Three gears on a robot's hand need closing in against splash and weld spatter, with a way to fill oil and a seat for a zeroing gauge.
- Datum: joint face and the first gear's centre; x runs along the gear row; mm.
- Gears 56 across at x = 0, 52 and 104, flush with the joint face. Their end screws stand 4 above it, the middle one 2.
- Joint: M6 threads at (−40, ±32), (20, ±59), (89, ±52), (152, ±29); 6 mm pins stand at (−12, 50) and (55, −54).
- Gauge: M12 cartridge at x = −42, its seat 8 above the face. Its 4 mm pin must enter a 4.5 mm hole in the housing below.
- Oil filler: M16 × 1.5 plug over the first gear, its shank 12 long, on a sealing ring 1.5 thick.
- No structural load; the part rides at the arm's end, so low mass counts.
- 800 a year.

Nothing pushes on this cover but splash, so it is a light aluminium A356 casting, used as cast. Sand casting gives the domed outside and the hollow in one step; only the joint face, seats and holes are machined.

The hollow is 10 mm deep, at least 6 mm above the gears' end screws. The dome rises to 19 mm, which leaves metal over the first gear for the filler: its seat is at 15.5 mm, so 5.5 mm of thread remains, under four turns. That is enough for a plug that only seals. On its ring, the plug ends 5 mm above the joint, 1 mm clear of the first gear's end screw; without the ring it would strike the screw.

Screw seats are sunk to 4 mm above the joint, so short M6 screws reach well into the threads below. The joint is flat and closed with sealant, with no groove. The two pin holes matter because of the gauge: its pin has only 0.25 mm of room all round in the housing's hole, less than the screws' own clearance.

CAD program (CadQuery, mm):

```python
"""Oval cover. x and y are as in the brief; the joint face lies at z = 102, the upper end of CHEEK_Z, and the dome rises from it toward +z."""

import math
from itertools import accumulate

import cadquery as cq

FACE_STOCK = 2
DOWELS = {6: 16}
DOWEL_PLAY = 0.03
CLEAR = {6: 6.6}


def polar(r, degrees):
    return r * math.cos(math.radians(degrees)), r * math.sin(math.radians(degrees))


def both_sides(spots):
    return [(x, side * y) for x, y in spots for side in (1, -1)]


def flipped(spots):
    return [(x, -y) for x, y in spots]


TRANSFER_DISTANCE = 52
CROSS_X = 2 * TRANSFER_DISTANCE
CHEEK_Z = (74, 102)
OVAL_X, OVAL_AXES, OVAL_FRONT = 12, (74, 69), [(89, 62), (146, 49), (162, 36), (166, 0)]
COVER_RINGS, COVER_HOLLOW, COVER_SEAT, COVER_PLUG_Z = [(-FACE_STOCK, 1.015), (6, 0.985), (11, 0.92), (16, 0.72), (19, 0.36)], 10, 4, 15.5  # height and scale of each outline
COVER_SPOTS, COVER_GAUGE = both_sides([(-40, 32), (20, 59), (89, 52), (152, 29)]), (-42, 0, CHEEK_Z[1] + 8)
GEAR_POCKET_R = 31
COVER_PINS = [(-12, 50), (55, -54)]  # a round pin, and a diamond pin that is relieved along the line to it


def oval(z, size=1):
    """The cover's outline, scaled about its middle; its length changes half as much as its width."""
    rear = [(OVAL_X + OVAL_AXES[0] * x, OVAL_AXES[1] * y) for x, y in (polar(1, a) for a in (180, 150, 120, 90))]
    upper = rear + OVAL_FRONT
    middle = (upper[0][0] + upper[-1][0]) / 2
    outline = upper + flipped(upper[-2:0:-1])
    points = [cq.Vector(middle + (x - middle) * (1 + size) / 2, y * size, z) for x, y in outline]
    run = [0, *accumulate(math.dist(a, b) for a, b in zip(outline, outline[1:] + outline[:1]))]
    return cq.Wire.assembleEdges([cq.Edge.makeSpline(points, periodic=True, parameters=run)])


def gear_pocket(r, z0, z1, draft):
    return (
        cq.Workplane("XY", origin=(TRANSFER_DISTANCE, 0, z0))
        .slot2D(CROSS_X + 2 * r, 2 * r)
        .extrude(z1 - z0, taper=draft)
    )


def drill(body, spots, floor, d, seat):
    """Cuts through holes with a counterbore (diameter, height) that ends at floor; threads are plain."""
    height = seat[1] + 0.1
    return (
        body.copyWorkplane(cq.Workplane("XY", origin=(0, 0, floor + height)))
        .pushPoints(spots)
        .cboreHole(d, seat[0], height)
    )


# casting
cover = cq.Workplane(obj=cq.Solid.makeLoft([oval(CHEEK_Z[1] + z, size) for z, size in COVER_RINGS]))
cover = cover.cut(gear_pocket(GEAR_POCKET_R + 2, CHEEK_Z[1] - 3, CHEEK_Z[1] + COVER_HOLLOW, 20))

# joint face, closed with flange sealant
cover = cover.cut(
    cq.Workplane("XY", origin=(TRANSFER_DISTANCE, 0, CHEEK_Z[1])).circle(125).extrude(-(FACE_STOCK + 0.2))
)

# screws, plug and gauge
cover = drill(cover, COVER_SPOTS, CHEEK_Z[1] + COVER_SEAT, CLEAR[6], (16, 14))
cover = drill(cover, [(0, 0)], CHEEK_Z[1] + COVER_PLUG_Z, 16, (26, 5))
cover = drill(cover, [COVER_GAUGE[:2]], COVER_GAUGE[2], 12, (22, 10))

# dowel holes, which end in the drill's point
pin_r = (6 + DOWEL_PLAY) / 2
pin_depth = DOWELS[6] / 2 + 1
pin_hole = (
    cq.Workplane("XZ")
    .polyline([(0, -1), (pin_r, -1), (pin_r, pin_depth), (0, pin_depth + 0.6 * pin_r)])
    .close()
    .revolve(360, (0, 0, 0), (0, 1, 0))
)
for x, y in COVER_PINS:
    cover = cover.cut(pin_hole.translate((x, y, CHEEK_Z[1])))

result = cover
```
